We need a seal where a flat three-core lead leaves a servo case that must pass IP67. It also has to pass a pull on the lead to the case, and the lead will be bonded into it.

Datum: case middle, z up from the servo's lowest point, lead running out along +x.

- Lead: three 1.4 mm cores side by side at 1.4 mm pitch, centred on z 4.5.
- Cover, below: its end wall runs from x 18.95 to 20.38. A notch there is open at the top, 6.0 mm wide at z 6.5, narrowing by 5° a side down to z 3.3. The cover's floor is at z 2.6.
- Case, above: its wall runs from x 19.05 to 20.38 and its flat underside, with a rubber seam ring in it, is at z 6.5.

The cover goes on last and closes upward over this part. Make 100,000 a year.

The gap is bounded by two hard parts and a seam ring, so the seal has to be soft and a little too big. It is nitrile rubber, pressed in a mould that parts through the lead's middle, with a slide for the passage.

The body copies the notch with about 0.2 mm added all round. The 5° sides turn the cover's closing movement into side pressure, and the flat back presses on the case and its seam ring.

A 1 mm flange lies on each side of the wall. Both stand 0.7 mm above the seam, so the grommet sits astride the case wall before the cover is on. They also take a pull on the lead in either direction.

The passage is three 1.1 mm holes joined by a web. On 1.4 mm cores the rubber is stretched by 0.3 mm and grips. A tail 3.6 mm long carries the passage on outside the case, for more bonded length and a softer bend.

The model, in FreeCAD:

```python
"""Grommet. Bonded on the lead. Its flanges straddle the middle case's wall and its flat back lies on the seam ring; the bottom cover's notch closes over it"""

import math
import FreeCAD as App
import Part
from FreeCAD import Vector

LENGTH = 40.4
DRAFT = 0.5
SLOPE = math.tan(math.radians(DRAFT))
Z_LOW_SEAM = 6.5
Z_UP_SEAM = 27.6
FLARE = (Z_UP_SEAM - Z_LOW_SEAM) * SLOPE  # what the middle case gains a side by its draft
ROOM_L = 38.1
TRAY_IN = 0.1
CORE_D, Z_LEAD = 1.4, 4.5
NOTCH_W, NOTCH_TAPER, NOTCH_R, Z_NOTCH = 6.0, 5, 0.5, 3.3
GROMMET_FLANGE, GROMMET_T, GROMMET_TAIL_L, GROMMET_SQUEEZE, PASSAGE_D = 0.7, 1.0, 3.6, 0.2, 1.1


def notch_outline(x, grow=0.0):
    """The bottom cover's notch, which widens toward the seam so that it wedges over the grommet."""
    z_low, z_high = Z_NOTCH - grow, Z_LOW_SEAM + grow
    taper = math.radians(NOTCH_TAPER)
    y_high = NOTCH_W / 2 + grow
    y_low = y_high - (z_high - z_low) * math.tan(taper)
    r = NOTCH_R + grow
    turn = math.pi / 2 - taper
    t = r * math.tan(turn / 2)  # from the sharp corner to where the rounding starts

    # the right half, from the bottom up
    foot = (y_low - t, z_low)
    middle = (y_low - t + r * math.sin(turn / 2), z_low + r - r * math.cos(turn / 2))
    side = (y_low + t * math.sin(taper), z_low + t * math.cos(taper))
    top = (y_high, z_high)
    a, b, c, d = [Vector(x, y, z) for y, z in (foot, middle, side, top)]
    e, f, g, h = [Vector(x, -y, z) for y, z in (foot, middle, side, top)]
    return Part.Face(Part.Wire([
        Part.Arc(a, b, c).toShape(),
        Part.makeLine(c, d),
        Part.makeLine(d, h),
        Part.makeLine(h, g),
        Part.Arc(g, f, e).toShape(),
        Part.makeLine(e, a),
    ]))


def lead_outline(x):
    """The grommet's passage for three cores and their webs, tight enough to seal."""
    r = PASSAGE_D / 2
    web = PASSAGE_D / 4  # half the web's height
    dy = math.sqrt(r**2 - web**2)  # from a core's centre to where its web starts

    def point(y, z):
        return Vector(x, y, Z_LEAD + z)

    return Part.Face(Part.Wire([
        Part.Arc(point(CORE_D - dy, -web), point(CORE_D + r, 0), point(CORE_D - dy, web)).toShape(),
        Part.makeLine(point(CORE_D - dy, web), point(dy, web)),
        Part.Arc(point(dy, web), point(0, r), point(-dy, web)).toShape(),
        Part.makeLine(point(-dy, web), point(-CORE_D + dy, web)),
        Part.Arc(point(-CORE_D + dy, web), point(-CORE_D - r, 0), point(-CORE_D + dy, -web)).toShape(),
        Part.makeLine(point(-CORE_D + dy, -web), point(-dy, -web)),
        Part.Arc(point(-dy, -web), point(0, -r), point(dy, -web)).toShape(),
        Part.makeLine(point(dy, -web), point(CORE_D - dy, -web)),
    ]))


def rounded_block(x, length, width, z_low, z_high, radius):
    """A block along X, centred on Y, with its four long edges rounded."""
    block = Part.makeBox(length, width, z_high - z_low, Vector(x, -width / 2, z_low))
    edges = [e for e in block.Edges if abs(e.CenterOfMass.x - x - length / 2) < 1e-4]
    return block.makeFillet(radius, edges)


inside, outside = ROOM_L / 2 - TRAY_IN, LENGTH / 2 + FLARE
height, z_top = Z_LOW_SEAM - Z_NOTCH, Z_LOW_SEAM + GROMMET_FLANGE

grommet = notch_outline(inside, GROMMET_SQUEEZE).extrude(Vector(outside - inside, 0, 0))
for x, z_foot in ((inside - GROMMET_T, Z_NOTCH - GROMMET_SQUEEZE), (outside, Z_NOTCH - GROMMET_FLANGE)):
    flange = rounded_block(x, GROMMET_T, NOTCH_W + 2 * GROMMET_FLANGE, z_foot, z_top, NOTCH_R)
    grommet = grommet.fuse(flange)
tail = rounded_block(outside + GROMMET_T, GROMMET_TAIL_L, NOTCH_W,
                     Z_LEAD - height / 2, Z_LEAD + height / 2, GROMMET_T)
grommet = grommet.fuse(tail).removeSplitter()
passage = lead_outline(inside - GROMMET_T).extrude(
    Vector(outside - inside + 2 * GROMMET_T + GROMMET_TAIL_L, 0, 0))

result = grommet.cut(passage)
Part.show(result)
```
